- Carries the drive into the last, slowest mesh of a robot vacuum's wheel gearbox.
- Pin: fixed, hardened, 2 mm. Height 0 is the gear floor.
- Acetal pinion that drives it: 10 teeth, module 0.7, shift +0.15, centre distance 14.7, reaching up to height 11.8. Reduction 32 to 10.
- Acetal output gear that it drives: 32 teeth, module 0.8, shift -0.15, centre distance 16.8, height 0 to 6.8. Reduction 32 to 10.
- Pressure angle 25 degrees throughout.
- Running faces: bosses of radius 2.2 at heights -0.2 and 10.7.
- Volume: 200,000 a year.
- At motor stall the output mesh carries about 101 N; a slipping tyre gives 37% of that.
- Grease and some fine dust.

The ten-tooth pinion decides the material. At stall its teeth bear 101 / (6.8 × 0.8 × 0.26) = 71 MPa at the root. That is above acetal's yield of about 65 MPa, but within the roughly 100 MPa of nylon with 30% glass. Both partners are acetal, so unlike plastics still run together.

The pinion is 7.3 long and covers the output gear's whole face. The 32-tooth wheel sits above it, from 7.3 to 12.1, clear of the output gear's teeth.

The upper boss reaches down to 10.7, well inside the wheel. A recess 3.2 deep leaves a web of 1.6, and the hub in it ends 1.6 below the rim, at 10.5. The boss thus supports the pin close to the load, with 0.2 of play. The gear is moulded in one piece, parted at the step between wheel and pinion, with a 2.1 bore.

The part in CadQuery (millimetres):

```python
"""Third gear."""

from math import acos, cos, degrees, pi, radians, sin, tan
import cadquery as cq


def polar(centre, radius, angle):
    return centre[0] + radius * cos(radians(angle)), centre[1] + radius * sin(radians(angle))


STAGES = (0.5, 12, 29), (0.5, 14, 36), (0.7, 10, 32), (0.8, 10, 32)
PRESSURE_ANGLE = 25
SHIFT, BACKLASH, ROOT_FILLET, TOPPING = 0.15, 0.2, 0.35, 0.1  # in modules; the pinions' tips are topped to keep a land
THRUST_D = 4.6
GEAR_WEB = 1.6
GEAR_RIM = 1.5
GEAR_LEVELS = (3.6, 6.2), (3.2, 11.8), (7.3, 12.1)  # step and length of each compound gear
HUB_SINKS = 0.4, 1.2, 1.6  # each wheel's thrust face lies below its rim, so that the pin's boss reaches into it
GEAR_BORE = 2.1


def root_fillet(flank, root, radius):
    """The fillet between a flank and the root circle: its foot, its middle, and where it meets the flank (0 to 1)."""
    def centre(t):
        tangent = flank.tangentAt(t)
        return flank.positionAt(t) + cq.Vector(tangent.y, -tangent.x) * radius

    low, high = 0.0, 1.0
    for _ in range(40):
        t = (low + high) / 2
        if centre(t).Length < root + radius:
            low = t
        else:
            high = t
    middle = centre(t)
    foot = middle.normalized() * root
    bow = middle + (foot + flank.positionAt(t) - middle * 2).normalized() * radius
    return (foot.x, foot.y), (bow.x, bow.y), t


def teeth(module, count, shift, topping=0):
    """An involute spur outline with filleted roots and a tooth on +x."""
    angle, pitch = radians(PRESSURE_ANGLE), module * count / 2
    base, root, tip = pitch * cos(angle), pitch - module * (1.25 - shift), pitch + module * (1 + shift - topping)
    involute = lambda a: tan(a) - a
    half_gap = lambda r: 180 / count - degrees((pi / 2 + 2 * shift * tan(angle) - BACKLASH / 2) / count + involute(angle) - involute(acos(min(base / r, 1))))
    radii = [root + (tip + 0.1 * module - root) * k / 8 for k in range(9)]
    flank = cq.Edge.makeSpline([cq.Vector(*polar((0, 0), r, half_gap(r))) for r in radii])
    foot, bow, start = root_fillet(flank, root, ROOT_FILLET * module)
    points = [flank.positionAt(start + (1 - start) * k / 16) for k in range(17)]
    left = [(p.x, p.y) for p in points]
    right = [(p.x, -p.y) for p in points]
    gap = (
        cq.Workplane("XY")
        .moveTo(foot[0], -foot[1])
        .threePointArc((root, 0), foot)
        .threePointArc(bow, left[0])
        .spline(left[1:], includeCurrent=True)
        .threePointArc((radii[-1], 0), right[-1])
        .spline(right[-2::-1], includeCurrent=True)
        .threePointArc((bow[0], -bow[1]), (foot[0], -foot[1]))
        .close()
        .val()
    )
    return (
        cq.Sketch()
        .circle(tip)
        .parray(0, 180 / count, 360, count)
        .face(gap, mode="s")
        .reset()
        .clean()
    )


def pinion_teeth(stage):
    return teeth(STAGES[stage][0], STAGES[stage][1], SHIFT, TOPPING)


def wheel_teeth(stage):
    return teeth(STAGES[stage][0], STAGES[stage][2], -SHIFT)


def root_radius(stage):
    return STAGES[stage][0] * (STAGES[stage][2] / 2 - 1.25 - SHIFT)


def recess(inner, outer, face, depth, sink):
    """A ring sunk into the top of a gear's web, with the hub inside it sunk less."""
    lean, floor, hub = depth * 0.1, face - depth, face - sink
    profile = (
        cq.Sketch()
        .polygon([
            (outer, face),
            (outer - lean, floor),
            (inner + lean, floor),
            (inner, hub),
            (0, hub),
            (0, face),
            (outer, face),
        ])
        .vertices("<Y")
        .fillet(0.3)
    )
    return cq.Workplane("XZ").placeSketch(profile).revolve(360, (0, 0, 0), (0, 1, 0))


stage = 2

step, length = GEAR_LEVELS[stage]
wheel = cq.Workplane("XY", origin=(0, 0, step)).placeSketch(wheel_teeth(stage)).extrude(length - step)
pinion = cq.Workplane("XY").placeSketch(pinion_teeth(stage + 1)).extrude(step)
gear = (
    wheel.union(pinion)
    .cut(recess(THRUST_D / 2, root_radius(stage) - GEAR_RIM, length, length - step - GEAR_WEB, HUB_SINKS[stage]))
    .cut(cq.Workplane("XY").circle(GEAR_BORE / 2).extrude(length))
    .edges("%CIRCLE")
    .filter(lambda edge: abs(edge.radius() - GEAR_BORE / 2) < 0.01)
    .chamfer(0.2)
)

result = gear
```
